This floor parts the two filter rooms of a fume cabinet, and all air must cross it through one filter collar. Datum: the floor's centre and underside.

- **Shell:** steel, 391 deep and 356 wide inside, corner radius 2 mm.
- **Collar:** 328 x 264 mm outside, corner radius 4 mm, centred 6.5 mm to the rear. It is pushed up from below and must stop at the underside. Its long walls, 2 mm thick, have notches 10.2 mm wide, 130 mm either side of its middle.
- **Joint below:** eight M5 screws at 0 and ±184.5 mm lengthwise, 0 and ±167 mm across, none in the centre. Rings 13 mm wide there carry up to 2,200 N, from the weight above and from suction.
- **Pressure tap:** M5 hose barb, 117.5 mm forward, 165 mm to the right as seen from the front.

The filter clamp pushes the collar up with 480 N. A clogged filter adds up to 10 kPa from below. 600 a year.

The floor is a seal, a seat for the collar and a bearer for the modules above, all in one flat plate. It is laser cut from 3 mm S235 and welded airtight into its shell.

Four lugs, 10 mm wide, reach 2.25 mm into the 328.5 x 264.5 mm window. They enter the collar's notches and stop it at the plate's underside, so no jig has to set its height.

The window is 0.5 mm larger each way than the collar, and the plate, at 390.5 x 355.5 mm, as much smaller than the shell's inside. With no play, a collar folded 0.3 mm too long wouldn't go in, nor would the plate into a shell folded as much too short. The welds fill the gaps, 0.25 mm a side.

A clogged filter presses up with 0.01 x 328 x 264 = 866 N; with the clamp that is 1,346 N, or 1.14 N per mm of collar. On the widest margin, 46 mm from collar to shell, this and the pressure give (1.14 x 46 + 0.01 x 46² / 2) / (3² / 6) = 42 MPa. Weight and suction, 275 N at each ring and 11 mm from the shell, give 275 x 11 / (13 x 3² / 6) = 155 MPa. S235 yields at 235.

Three millimetres also give the M5 barb nearly four turns of thread. The screw holes are 5.2 mm, for M5 weld screws.

The part in OpenSCAD (millimetres):

```openscad
// Middle floor. The origin lies on its underside, 7.5 mm forward of its centre; x runs forward, and y to the right as seen from the front.

$fn = 96;

WALL = 2;  // shells and doors bear 10 kPa
DECK = 3;
WIDTH = 360;
DEPTH = 395;
REAR = -205;
MID_X = REAR + DEPTH / 2;
INNER_D = DEPTH - 2 * WALL;
INNER_W = WIDTH - 2 * WALL;
WELD_PLAY = 0.5;  // of the plate in its shell, and of the collar in its window; the welds fill it
FLANGE_W = 22;
JOINT_SCREWS = [
    for (i = [-1:1], j = [-1:1])
        if (i != 0 || j != 0)
            [MID_X + i * (INNER_D - FLANGE_W) / 2, j * (INNER_W - FLANGE_W) / 2]
];
JOINT_SCREW_HOLE = 5.2;
FILTER_X = -14;
COLLAR_L = 328;
COLLAR_W = 264;
COLLAR_LUG = 10;
COLLAR_LUG_PITCH = 260;  // the floor's collar is pushed up against four lugs
TAP_D = 5;
RISER_AT = [110, 165];

// A pattern of circles.
module circles(points, d) {
    for (p = points)
        translate(p) circle(d = d);
}

// A centred rectangle with rounded corners.
module rounded_rectangle(l, w, r) {
    offset(r = r) square([l - 2 * r, w - 2 * r], center = true);
}

// The opening for the collar, with its lugs left standing.
module collar_opening() {
    difference() {
        rounded_rectangle(COLLAR_L + WELD_PLAY, COLLAR_W + WELD_PLAY, 2 * WALL);
        for (i = [-1, 1], j = [-1, 1])
            translate([i * COLLAR_LUG_PITCH / 2, j * COLLAR_W / 2])
                square([COLLAR_LUG, 2 * WALL], center = true);
    }
}

linear_extrude(height = DECK)
    difference() {
        translate([MID_X, 0]) rounded_rectangle(INNER_D - WELD_PLAY, INNER_W - WELD_PLAY, WALL);
        circles(JOINT_SCREWS, JOINT_SCREW_HOLE);
        circles([RISER_AT], TAP_D);
        translate([FILTER_X, 0]) collar_opening();
    }
```
